A robot vacuum looks for stairs with an infrared lamp and a light sensor, side by side behind a clear window. Light must not leak from one to the other on the way to the floor. This part keeps them apart.

Datum: underside of the circuit board, z up; x across the pair. Lamp and sensor are 3 mm parts at x = ±2.6, y = −0.8, pointing down. They sit in a clear cup whose inside is 11.6 x 7.6 mm at the board, centred on the datum, and narrows by 0.1 mm a side down to its window at z = −10.5. The window is 1.3 mm thick, with a slot through it 1.2 mm wide at x = 0, from y −3.6 to 2.2.

Solder joints stand under the board: keep the top 0.5 mm free, except along the edge at y below −2.6. The board is screwed on last and may hold the part down. 200,000 a year.

Light can cross over in two places: in the air above the window, and inside the clear window itself. A block with two tubes stops the first. A blade, 1 mm thick, reaches down through the slot to the window's outer face and stops the second.

The block is 11.4 mm wide, so it fits the cup with 0.1 mm at each side and needs no fastening of its own. The tubes run from 4.0 mm at the top to 3.8 mm at the bottom, which clears the 3 mm parts and leaves 0.9 mm of wall at the thinnest place.

Its top lies 0.6 mm under the board, clear of the solder joints. Only a small pad at the back edge rises to 0.05 mm below the board, which keeps the baffle down in its cup.

Black ABS blocks the light if its colour is carbon black; many black dyes let infrared through, so the order must name it. Injection moulding with two core pins forms the tubes, and the 0.6° taper of the block follows the cup.

The part in build123d (millimetres):

```python
"""Cliff baffle. Black; it parts lamp and sensor down to the outside of the window. z = 0 lies under the board."""

import math
from build123d import *

DRAFT, TALL_DRAFT = 1, 0.6  # degrees; the second on the block and its tubes
SIDES = (1, -1)  # right, left
OPTIC_X = 2.6
OPTIC_D = 4
UNDER = 10
CLIFF_Z = 22
CLIFF_SIZE = (14, 10)
CLIFF_OPTIC_Y = -0.8
CUT = Mode.SUBTRACT


def tan(degrees):
    return math.tan(math.radians(degrees))


def paired(points):
    """The points of the right side, then those of the left."""
    return [(s * x, y) for s in SIDES for x, y in points]


def flat(points, r=0):
    """A polygon with rounded corners."""
    with BuildSketch() as plan:
        Polygon(*points, align=None)
        if r:
            fillet(plan.vertices(), r)
    return plan.sketch


def rise(sketch, z0, z1, angle=DRAFT, mode=Mode.ADD, both=False, blends=(0, 0)):
    """Extrudes a sketch from z0 to z1, narrowing by the draft angle; both: on the left side too; blends: radii of its edges at z0 and at z1."""
    with BuildPart() as feature:
        extrude(sketch.moved(Location((0, 0, z0))), z1 - z0, dir=(0, 0, 1))
        if angle:
            draft([f for f in feature.faces() if abs(f.normal_at().Z) < 0.5], Plane((0, 0, z0), z_dir=(0, 0, z1 - z0)), angle)
        for z, r in zip((z0, z1), blends):
            if r:
                fillet(feature.edges().filter_by_position(Axis.Z, z - 0.01, z + 0.01), r)
        if both:
            mirror(about=Plane.YZ)
    add(feature.part, mode=mode)


def block(x0, x1, y0, y1, z0, z1, r=0, angle=DRAFT, mode=Mode.ADD, both=False, blends=(0, 0)):
    """A drafted pad or pocket."""
    rise(flat([(x0, y0), (x1, y0), (x1, y1), (x0, y1)], r), z0, z1, angle, mode, both, blends)


def turned(profile, mode=Mode.ADD, at=((0, 0),)):
    """Revolves a profile of (radius, z), or (radius, z, blend), at each place."""
    with BuildPart() as feature:
        with BuildSketch(Plane.XZ) as section:
            Polygon(*[p[:2] for p in profile], align=None)
            for r, z, blend in [p for p in profile if any(p[2:])]:
                fillet(section.vertices().sort_by_distance((r, z, 0))[0], blend)
        revolve()
    with Locations(*at):
        add(feature.part, mode=mode)


def post(at, d, z0, z1, angle=DRAFT, mode=Mode.ADD, blend=0):
    """Round bosses that have diameter d at their tip z1."""
    turned([(0, z0), (d / 2 + abs(z1 - z0) * tan(angle), z0), (d / 2, z1, blend), (0, z1)], mode, at)


CLIFF_DEEP, CLIFF_WINDOW = CLIFF_Z - UNDER - 0.2, 1.3
BAFFLE_X, BAFFLE_Y, BAFFLE_TOP = CLIFF_SIZE[0] / 2 - 1.3, (1.3 - CLIFF_SIZE[1] / 2, CLIFF_OPTIC_Y + OPTIC_D / 2 + 1), -0.6

(back, front), low = BAFFLE_Y, CLIFF_WINDOW - CLIFF_DEEP
with BuildPart() as baffle:
    block(-BAFFLE_X, BAFFLE_X, back, front, BAFFLE_TOP, low, 0.6, TALL_DRAFT)
    block(-0.5, 0.5, back + 0.2, front - 0.15, low, -CLIFF_DEEP, angle=0)
    block(-1.5, 1.5, back + 0.1, back + 1.1, BAFFLE_TOP, -0.05)  # the board holds it down here, clear of its solder joints
    post(paired([(OPTIC_X, CLIFF_OPTIC_Y)]), OPTIC_D - 0.2, BAFFLE_TOP, low, TALL_DRAFT, CUT)

result = baffle.part
```
